A window cleaning robot turns a round cloth pad on the glass. This part carries the cloth and joins it to the drive disc; the user pulls both off by hand to wash them.

Heights are from the glass, radii from the pad's axis.
- Cloth: 4 mm thick, 146 mm across and 15.5 mm high when fitted. Its elastic hem gathers inward over the top to a radius of 52.2 mm.
- Drive disc: the rim's flat underside lies at 6 mm, from radius 47.8 to 49 mm. Its lip has a radius of 50 mm, with its top at 14 mm.
- Six pairs of lugs on the disc, 60 degrees apart, reach out to 51.7 mm. Each lug is 7 mm wide, stands 7.3 degrees either side of its pair's middle and points down to 11.8 mm.
- The robot's base begins at 17 mm.
- Torque: 2 N m, both ways.
- Air is drawn up through the middle at 2.8 kPa below ambient; the joint to the disc must not leak much.
- Wet, washed often. 100,000 a year.

Torque, hold and seal are kept apart. A collar, 50.2 to 52 mm in radius, has six notches that take the disc's lugs and carry the 2 N m. Chamfered edges guide the lugs in.

In each notch stands a tab 5 mm wide and 1 mm thick, whose barb reaches 0.7 mm over the disc's lip. Bending it by that much over 8.4 mm strains it by 1.5 x 1 x 0.7 / 8.4² = 1.5 %, about the usual guide for PC-ABS snaps that are opened often. A tab of 1.4 mm would come to 2.1 %, which PC-ABS bears once but not at every wash. Repeated washing still has to prove the thinner tab. The barb holds on a face 60 degrees off the axis, so a firm pull frees it.

The flange is 2 mm thick and unbroken, so the disc's rim seals on it all round. That asks for a mould that opens in two stages: the steel outside the collar leaves first, then the tabs can spring as their barbs are stripped.

Under the flange, 36 studs of 0.9 mm key the cloth. Each takes 2 N m / 60 mm / 36 = 0.9 N. A turned-up outer rim shapes the cloth's edge.

The model, in CadQuery:

```python
"""Cloth ring."""

import math
import cadquery as cq

PAD_D = 146
PAD_H = 15.5
WALL = 2
CLOTH_T = 4
RING_OPENING, COLLAR_IN, COLLAR_OUT, COLLAR_TOP = 47.5, 50.2, 52, 16.3
SNAPS, NOTCH_W, NOTCH_Z, NOTCH_EDGE, SNAP_W = 6, 21, 11.6, 0.6, 5
SNAP_T, SNAP_SLIT, SNAP_GRIP, SNAP_HOLD = 1, 1.2, 0.7, 60  # the barb reaches SNAP_GRIP over the disc, on a face SNAP_HOLD degrees off the axis
STUDS, STUD_R, STUD_D, STUD_H = 36, 60, 1.4, 0.9
DISC_TOP = 14
DISC_R = 50


def tapered_box(length, width, at, radius, z_wide, z_narrow, angle):
    """A drafted, round-cornered box that narrows downwards and has its drawn size at z_wide."""
    outline = cq.Sketch().rect(length, width).vertices().fillet(radius)
    plane = cq.Plane(origin=(at[0], at[1], z_wide), xDir=(1, 0, 0), normal=(0, 0, -1))
    return cq.Workplane(plane).placeSketch(outline).extrude(z_wide - z_narrow, taper=angle)


def ring_gaps():
    """The notch on +x, less its tab: a room for each of the disc's lugs, and a slit that lets the tab spring."""
    start, flange, top = SNAP_W / 2, CLOTH_T + WALL, COLLAR_TOP + 0.1
    width, grow = NOTCH_W / 2 - start, 2 * NOTCH_EDGE
    gaps = tapered_box(3, SNAP_W + 1, (COLLAR_IN + SNAP_T + 1.35, 0), 0.2, top, flange, 0.8)
    for side in (1, -1):
        notch = (COLLAR_IN, side * (NOTCH_W / 2 + start) / 2)
        slit = (COLLAR_IN, side * (start + SNAP_SLIT / 2 + 0.15))
        gaps = (
            gaps.union(tapered_box(8, width, notch, 0.2, top, NOTCH_Z, 0.8))
            .union(tapered_box(8 + grow, width + grow, notch, 0.2 + NOTCH_EDGE, top, top - NOTCH_EDGE - 0.1, 45))
            .union(tapered_box(8, SNAP_SLIT + 0.3, slit, 0.2, top, flange, 0.8))
        )
    return gaps


def make_ring():
    """Its flange is unbroken all round, and seals on the disc's rim."""
    edge, flange = PAD_H / 2 - CLOTH_T, CLOTH_T + WALL
    cx, cz = PAD_D / 2 - PAD_H / 2, PAD_H / 2
    outer, gaps = PAD_D / 2 - CLOTH_T, ring_gaps()

    # a long ramp leads it on, a steep face holds it; it peels off for washing
    slope, tip, root = 1 / math.tan(math.radians(SNAP_HOLD)), DISC_R - SNAP_GRIP, COLLAR_IN + 0.4
    catch = (
        cq.Workplane("XZ")
        .polyline([
            (root, DISC_TOP - (root - DISC_R) * slope),
            (root, COLLAR_TOP),
            (tip + 0.02, DISC_TOP + 0.6),
            (tip, DISC_TOP + SNAP_GRIP * slope),
        ])
        .close()
        .extrude(SNAP_W / 2 - 0.2, both=True)
    )

    def on_arc(angle):
        a = math.radians(angle)
        return cx + edge * math.cos(a), cz + edge * math.sin(a)

    # flange with a turned-up rim inside the cloth
    ring = (
        cq.Workplane("XZ")
        .moveTo(cx, cz - edge)
        .threePointArc(on_arc(-46), on_arc(-2))
        .lineTo(outer - 0.05, cz + 0.5)
        .lineTo(outer - 1.75, cz + 0.5)
        .lineTo(outer - 1.8, cz - 0.6)
        .lineTo(outer - 3, flange)
        .lineTo(COLLAR_OUT, flange)
        .lineTo(COLLAR_OUT - 0.15, COLLAR_TOP)
        .lineTo(COLLAR_IN + 0.4, COLLAR_TOP)
        .lineTo(COLLAR_IN + 0.1, COLLAR_TOP - 0.5)
        .lineTo(COLLAR_IN, flange)
        .lineTo(RING_OPENING + 0.3, flange)
        .lineTo(RING_OPENING, flange - 0.3)
        .lineTo(RING_OPENING, CLOTH_T)
        .close()
        .revolve(360, (0, 0, 0), (0, 1, 0))
    )
    for i in range(SNAPS):
        turn = (0, 0, 0), (0, 0, 1), i * 360 / SNAPS
        ring = ring.union(catch.rotate(*turn)).cut(gaps.rotate(*turn))

    # studs that carry the torque into the cloth
    high = STUD_H + 0.2
    stud = cq.Solid.makeCone(
        STUD_D / 2,
        STUD_D / 2 + high * math.tan(math.radians(15)),
        high,
        cq.Vector(0, 0, CLOTH_T - STUD_H),
        cq.Vector(0, 0, 1),
    )
    studs = cq.Workplane("XY").polarArray(STUD_R, 0, 360, STUDS).eachpoint(lambda loc: stud.moved(loc))
    return ring.union(studs)


result = make_ring()
```
